- Toothed pulley for the traction belt of an underwater robot, used on drive and roller shafts alike.
- z = 0 is the outer face of the shaft's bearing; its inner ring is 15 x 19.2 mm.
- A lip of the bearing's housing stands out to z = 2, beyond radius 12.
- Shaft: hexagon, 11.2 mm across flats at its foot, leaning 0.6 degrees, ending at z = 21.5.
- Belt: HTD 5M, 15 mm wide, centred on z = 13.75; 24 teeth needed.
- A screwed end disc, 42 mm across, closes the outside at z = 22, with a 27.2 mm spigot 2.5 deep.
- Peak torque 4 N m, either direction, 60 rpm.
- Runs flooded in chlorinated water, without grease.
- 120,000 a year.

At 120,000 a year, teeth cut from bar are out of the question; I mould the pulley in acetal, which needs no grease in water. Twenty-four teeth give a 38.2 mm pitch circle, so 4 N m means 209 N in the belt. The hexagon takes the torque over nearly the pulley's whole length, and its lean lets the part slide on and leave the mould.

An 18 mm neck passes the housing's lip and bears on the bearing's inner ring only. The one flange, 42 mm across, begins at z = 3.5, 1.5 mm clear of the lip. The other end stays open for the mould, and the end disc guides the belt there. Between hub and toothed rim I core a ring-shaped pocket, which keeps the rim about 2.5 mm thick under the teeth and takes the disc's spigot. The pulley ends 0.5 mm beyond the shaft, so the screw clamps it.

The model, in CadQuery:

```python
"""Pulley."""

import math
import cadquery as cq

FINE_DRAFT = 0.6
SHOULDER_D = 18
HEX_AF = 11.2
BELT_PITCH = 5
BELT_LAND = 0.57
PULLEY_TEETH, PULLEY_FLANGE_D, PULLEY_FACE_Z, PULLEY_L = 24, 42, 5.5, 22
PITCH_R = PULLEY_TEETH * BELT_PITCH / (2 * math.pi)


def slope(degrees):
    return math.tan(math.radians(degrees))


def turned(outline):
    """A body of revolution about z from its outline (r, z)."""
    return cq.Workplane("XZ").polyline(outline).close().revolve(360, (0, 0, 0), (0, 1, 0))


def hex_drive(start, end, play=0):
    """The drafted hexagon between a pulley and its shaft."""
    flats = HEX_AF + play
    end_flats = flats - 2 * (end - start) * slope(FINE_DRAFT)
    return (
        cq.Workplane("XY", origin=(0, 0, start))
        .polygon(6, 2 * flats / math.sqrt(3))
        .workplane(offset=end - start)
        .polygon(6, 2 * end_flats / math.sqrt(3))
        .loft(ruled=True)
    )


def pulley_teeth(z):
    """HTD 5M grooves, drafted toward the open end."""
    by = (z - PULLEY_FACE_Z) * slope(FINE_DRAFT)
    r = PITCH_R - BELT_LAND - by
    mouth = math.degrees(math.asin((1.7 + by) / r))
    flank = math.degrees((1.4 + by) / (r - 1))
    step = 360 / PULLEY_TEETH

    def at(radius, degrees):
        return (radius * math.cos(math.radians(degrees)), radius * math.sin(math.radians(degrees)))

    outline = cq.Workplane("XY", origin=(0, 0, z)).moveTo(*at(r, -mouth))
    for k in range(PULLEY_TEETH):
        a = k * step
        outline = (
            outline.lineTo(*at(r - 1.05, a - flank))
            .threePointArc(at(r - 2.2, a), at(r - 1.05, a + flank))
            .lineTo(*at(r, a + mouth))
            .threePointArc(at(r, a + step / 2), at(r, a + step - mouth))
        )
    return outline.close().val()


PULLEY_POCKET_D = 27.5

teeth = cq.Solid.makeLoft([pulley_teeth(PULLEY_FACE_Z), pulley_teeth(PULLEY_L)], True)

flange = turned([
    (0, 0),
    (SHOULDER_D / 2, 0),
    (SHOULDER_D / 2 + 0.1, PULLEY_FACE_Z - 2),
    (PULLEY_FLANGE_D / 2, PULLEY_FACE_Z - 2),
    (PULLEY_FLANGE_D / 2, PULLEY_FACE_Z - 0.5),
    (PITCH_R, PULLEY_FACE_Z),
    (0, PULLEY_FACE_Z),
])

pocket = turned([
    (SHOULDER_D / 2 - 0.3, PULLEY_L),
    (PULLEY_POCKET_D / 2, PULLEY_L),
    (PULLEY_POCKET_D / 2 - 0.3, PULLEY_FACE_Z + 0.5),
    (SHOULDER_D / 2, PULLEY_FACE_Z + 0.5),
]).faces("<Z").edges().fillet(1)

result = (
    cq.Workplane(obj=teeth)
    .union(flange)
    .cut(pocket)
    .cut(hex_drive(0, PULLEY_L, 0.1))
)
```
